When a cleaning robot backs into its dock, two sprung contacts touch conductive pads on its round rear; this part is one such pad. The surface is nearly a cylinder about the robot's vertical axis: its radius is 174.4 mm at a height of 72 mm, and shrinks downward by the mould's draft of 0.6°. Measured from its rearmost line, the dock's contact lands 46.5 mm to the side and 63 mm above the floor, with a nickel-plated nose 3 mm wide and 8 mm high. A lead arrives from behind through a 3 mm hole, 28.7 mm to the side at the same height. The free band runs from 55.5 to 72 mm high, and from 17 to 110 mm to the side. The pad carries 1 A at 19 V, in dust and damp, and is wiped at every docking. Production needs 200,000 a year.

A robot never parks in exactly the same place, so the pad should be long sideways. It covers 24° of the cylinder, about 73 mm, from 7.5° to 31.5° off the rearmost line. The contact then has more than 20 mm to either side, and the same strip covers the lead's hole.

It is 10 mm high, which leaves 1 mm above and below the contact's nose.

Brass strip of 0.3 mm is blanked and formed to the radius in a press, the cheapest way at this number. Its resistance is about 6.2 × 10⁻⁸ × 0.073 / (0.010 × 0.0003) = 1.5 mΩ, so 1 A causes no heating worth counting. Nickel plating matches the dock's contacts and resists tarnish. Corners of 4 mm radius leave nothing to catch a cloth or start peeling.

The model, in FreeCAD:

```python
"""Charging strip. The z axis is the robot's, but z = 0 is the strip's lower edge, 58 mm above the floor.
It is drawn from +x toward +y, and is turned about z to its place beside the rearmost line."""

from math import radians, tan

import FreeCAD as App
import Part
from FreeCAD import Vector

DRAFT = 0.6
LEAN = tan(radians(DRAFT))
BAND_OUT = 0.4
BOX_R = 174.0
BOX_TOP = 72.0
STRIP_FROM, STRIP_TO, STRIP_W, STRIP_T, STRIP_CORNER = 7.5, 31.5, 10.0, 0.3, 4.0
CONTACT_Z = 63.0


def spin(*points, arc=360):
    """Revolves a figure of (radius, height) about z."""
    corners = [Vector(r, 0, z) for r, z in points]
    face = Part.Face(Part.makePolygon(corners + corners[:1]))
    return face.revolve(Vector(0, 0, 0), Vector(0, 0, 1), arc)


STRIP_R = BOX_R + BAND_OUT - LEAN * (BOX_TOP - CONTACT_Z - STRIP_W / 2)

strip = spin((STRIP_R, 0), (STRIP_R + STRIP_T, 0), (STRIP_R + STRIP_T, STRIP_W), (STRIP_R, STRIP_W), arc=STRIP_TO - STRIP_FROM)

# The four short edges through the strip's thickness
corners = [e for e in strip.Edges if e.Length < 2 * STRIP_T]
result = strip.makeFillet(STRIP_CORNER, corners)
Part.show(result)
```
